A large ball bearing is pressed into the underside of an aluminium housing, where it carries a steered wheel. When the housing runs warm the press fit slackens, and when the robot is lifted the fork and wheel hang from the bearing. We want small holders, four to a housing, that keep its outer ring in the seat.

Take the bearing's axis and the housing's underside as datum. The outer ring is 130 mm across and stands 3 mm proud of the underside. Each holder has an M4 thread in the housing, 12 mm deep, 70.5 mm from the axis. A fork 102 mm across turns inside the ring and must stay clear. Below the underside there are 20 mm of room.

The hanging weight is about 3.5 kg; with knocks of 5 g, that makes some 45 N for each holder. At four casters a robot, this comes to 400 a year.

A stepped washer does this with one screw and fits whichever way it is turned. That makes it a plain lathe part: turned and drilled in one chucking, parted off and tumbled. I choose stainless 303, which machines freely and needs no coating.

The head is 18 mm across, so it reaches in to 70.5 − 9 = 61.5 mm from the axis. It overlaps the ring by 3.5 mm and stays 10.5 mm clear of the fork. The foot is 10 mm across and passes the ring with 0.5 mm to spare.

The foot's height matters most. The ring stands 3 mm proud, so with a bearing of full width a foot 2.9 mm high would do: the head would meet the ring first, by 0.1 mm. But a bearing of this size may be up to 0.2 mm narrower. Its ring then stands only 2.8 mm proud, such a foot would land on the housing first, and the ring would keep 0.1 mm of play. So the foot is 2.6 mm high. That leaves 0.2 to 0.4 mm under it, which also covers the tolerances of the seat and the foot, so the screw really presses on the ring. The washer then tilts by about 2° at most before the foot rests on the housing.

The head is 2 mm thick, and the 4.5 mm bore clears the M4 screw.

The model, in CadQuery:

```python
"""Bearing clamp."""

import cadquery as cq

CLEAR = {3: 3.4, 4: 4.5, 5: 5.5, 6: 6.6, 8: 8.4, 6.35: 7.0}
RING_CLAMP = (10, 2.6, 18, 2)  # foot and head, each across and high; even a narrow bearing stands prouder than the foot


def step_washer(foot_d, foot_h, head_d, head_h):
    """The screw's head lies on z = 0, and the foot points down."""
    high = foot_h + head_h
    head = cq.Workplane("XY").circle(head_d / 2).extrude(-head_h)
    return (
        cq.Workplane("XY")
        .circle(foot_d / 2)
        .extrude(-high)
        .faces("<Z")
        .edges()
        .chamfer(0.3)
        .union(head)
        .faces(">Z")
        .workplane(origin=(0, 0, 0))
        .hole(CLEAR[4])
    )


sizes = RING_CLAMP

washer = step_washer(*sizes)

result = washer
```
